Each half of a robot tool changer carries four self-closing fluid couplings below its body. The halves are mirrored left to right, and one block must fit both.

Datum: changer's axis and mating face; y is negative downward, depth runs backward.

- Body: ledge 11 mm deep from y −62.5 to −71, then a flat underside that ends 25 mm deep on the tool half, 44.5 mm on the master; 128 mm wide
- Fixing on the ledge, y −67.2: M4x16 at x ±10 and ±50; 4 mm dowels at x ±30, standing out 4.5 mm
- Underside: one M6x40 at x 0, 16.5 mm deep
- Couplings: M20x1 at x ±16 and ±48, y −93.5; 28 mm collars seat 8 mm deep, ends reach 21 mm; O-ring 18 x 1.5 mm under each collar; spanner access
- Hose ports: G1/8, 8 mm deep, at the back
- 100 bar in two lines; backward thrust 2.74 kN at y −93.5
- Room: down to y −115, 35 mm deep
- 600 a year

Tipping is the problem. The thrust acts 22.5 mm below the ledge's edge, so 2.74 kN makes 62 Nm, too much to leave to small screws in a thin tongue. The block therefore has a heel that bears on the body's underside down to a depth of 24.5 mm. The M6 screw, tightened to 10 kN, holds it there with 10 × 8 = 80 Nm. The dowel holes are 4.1 mm, so the dowels don't stop the heel from seating.

The tie passes between the two middle couplings with 2.7 mm of metal on each side.

The coupling bores end 22 mm deep. An 8 mm port thread won't fit behind them in a 24.5 mm block, so a rib brings the back to 31.5 mm only where the ports are. Recesses of 17.5 mm radius, open downward, give a spanner room round the collars.

All features are symmetrical about x = 0, so one piece serves both halves. It is milled from sawn 6061-T6 bar in three set-ups.

The model, in FreeCAD:

```python
"""Fluid block."""

import math
import FreeCAD as App
import Part
from FreeCAD import Vector

Y, Z = Vector(0, 1, 0), Vector(0, 0, 1)
NZ = Vector(0, 0, -1)
M20_FINE = (20, 19)
G1_8 = (9.728, 8.8)
G1_8_DEPTH = 8
M4_CLEAR = 4.5
M4_SINK = 7.5
M6_CLEAR = 6.6
M6_SINK = 10.5
DRILL_POINT = 140
DOWEL_D, DOWEL_L, DOWEL_SEAT = 4, 10, 5.5
WIDTH, HEIGHT, FACE_HEIGHT, LEDGE, SEAM = 128, 142, 125, 11, 0.4
SIDE = WIDTH / 2
LEDGE_Y, LEDGE_SCREWS, LEDGE_DOWELS = -67.2, (-50, -10, 10, 50), (-30, 30)
FLUID_Y, FLUID_T, FLUID_SINK = -106, 24.5, 4.4
TIE_Z = -16.5
TIE_SINK = 6
HEEL_FLOAT = 0.1
RIB_T, RIB_TOP, RIB_SHOULDER, RIB_BOTTOM, RIB_SLOPE, FLUID_PORT_Y = 31.5, -75.5, -78.5, -97, 5, -88
VALVE_Y, VALVE_PITCH, SCALLOP_R, SCALLOP_DEPTH, VALVE_FLOOR = -93.5, 32, 17.5, 8, -22
VALVE_X = [VALVE_PITCH * (k - 1.5) for k in range(4)]
VALVE_GLAND_D = 20.6


def polygon(points):
    return Part.Face(Part.makePolygon(points + points[:1]))


def holes(spots, way, d, depth, flat=False, mouth=0, core=0, core_depth=0):
    """Like holes: their mouths, the way they run, and the depth of their full diameter."""
    # flat: no drill point; mouth: chamfer; core: drill before the tap or reamer
    r, core, end = d / 2, (core or d) / 2, core_depth or depth
    point = 0 if flat else core / math.tan(math.radians(DRILL_POINT / 2))
    wall = [(0, 0), (r + mouth, 0), (r, mouth), (r, depth), (core, depth), (core, end), (0, end + point)]
    section = polygon([Vector(x, 0, z) for x, z in dict.fromkeys(wall)])
    hole = section.revolve(Vector(0, 0, 0), Z, 360)
    turn = App.Rotation(Z, way)
    return [hole.transformed(App.Placement(s, turn).toMatrix()) for s in spots]


def tapped(spots, way, thread, depth, core_depth, mouth=0.3):
    d, core = thread
    return holes(spots, way, d, depth, True, mouth, core, core_depth)


def reamed(spots, way, d, depth, mouth=0.3):
    return holes(spots, way, d, depth, False, mouth, d - 0.2, depth + 0.6)


TONGUE_Y = -FACE_HEIGHT / 2 - SEAM
RABBET_Y = -HEIGHT / 2  # a fluid block's heel bears on the body's side

SCREW_SPOTS = [Vector(x, LEDGE_Y, 0) for x in LEDGE_SCREWS]
DOWEL_SPOTS = [Vector(x, LEDGE_Y, -LEDGE) for x in LEDGE_DOWELS]
TIE_SPOTS = [Vector(0, FLUID_Y, TIE_Z)]
VALVE_SPOTS = [Vector(x, VALVE_Y, -SCALLOP_DEPTH) for x in VALVE_X]
PORT_SPOTS = [Vector(x, FLUID_PORT_Y, -RIB_T) for x in VALVE_X]
RIB_OUTLINE = [(-SIDE, RIB_BOTTOM), (SIDE, RIB_BOTTOM), (SIDE, RIB_SHOULDER), (SIDE - RIB_SLOPE, RIB_TOP), (RIB_SLOPE - SIDE, RIB_TOP), (-SIDE, RIB_SHOULDER)]
FLUID_HOLES = dict(
    screws=holes(SCREW_SPOTS, NZ, M4_CLEAR, LEDGE + 0.3),
    heads=holes(SCREW_SPOTS, NZ, M4_SINK, FLUID_SINK, flat=True),
    dowels=reamed(DOWEL_SPOTS, Z, DOWEL_D + HEEL_FLOAT, DOWEL_L - DOWEL_SEAT + 0.5),
    tie=holes(TIE_SPOTS, Y, M6_CLEAR, -FLUID_Y - HEIGHT / 2 + 0.3),
    tie_head=holes(TIE_SPOTS, Y, M6_SINK, TIE_SINK, flat=True),
    valves=tapped(VALVE_SPOTS, NZ, M20_FINE, 11, -VALVE_FLOOR - SCALLOP_DEPTH, 0),
    glands=holes(VALVE_SPOTS, NZ, VALVE_GLAND_D, 2.2, flat=True, mouth=0.3),
    ports=tapped(PORT_SPOTS, Z, G1_8, G1_8_DEPTH, RIB_T + VALVE_FLOOR + 0.5))

# a bar with a tongue that lies on the ledge
bar = [(TONGUE_Y, 0), (FLUID_Y, 0), (FLUID_Y, -FLUID_T), (RABBET_Y, -FLUID_T), (RABBET_Y, -LEDGE), (TONGUE_Y, -LEDGE)]
block = polygon([Vector(-SIDE, y, z) for y, z in bar]).extrude(Vector(WIDTH, 0, 0))

rib = polygon([Vector(x, y, -FLUID_T) for x, y in RIB_OUTLINE]).extrude(Vector(0, 0, FLUID_T - RIB_T))
block = block.fuse(rib).removeSplitter()

block = block.cut(Part.makeBox(WIDTH, SCALLOP_R, SCALLOP_DEPTH, Vector(-SIDE, VALVE_Y - SCALLOP_R, -SCALLOP_DEPTH)))
for spot in VALVE_SPOTS:
    block = block.cut(Part.makeCylinder(SCALLOP_R, SCALLOP_DEPTH, spot))
block = block.removeSplitter()

for pattern in FLUID_HOLES.values():
    for hole in pattern:
        block = block.cut(hole)

result = block.removeSplitter()
Part.show(result)
```
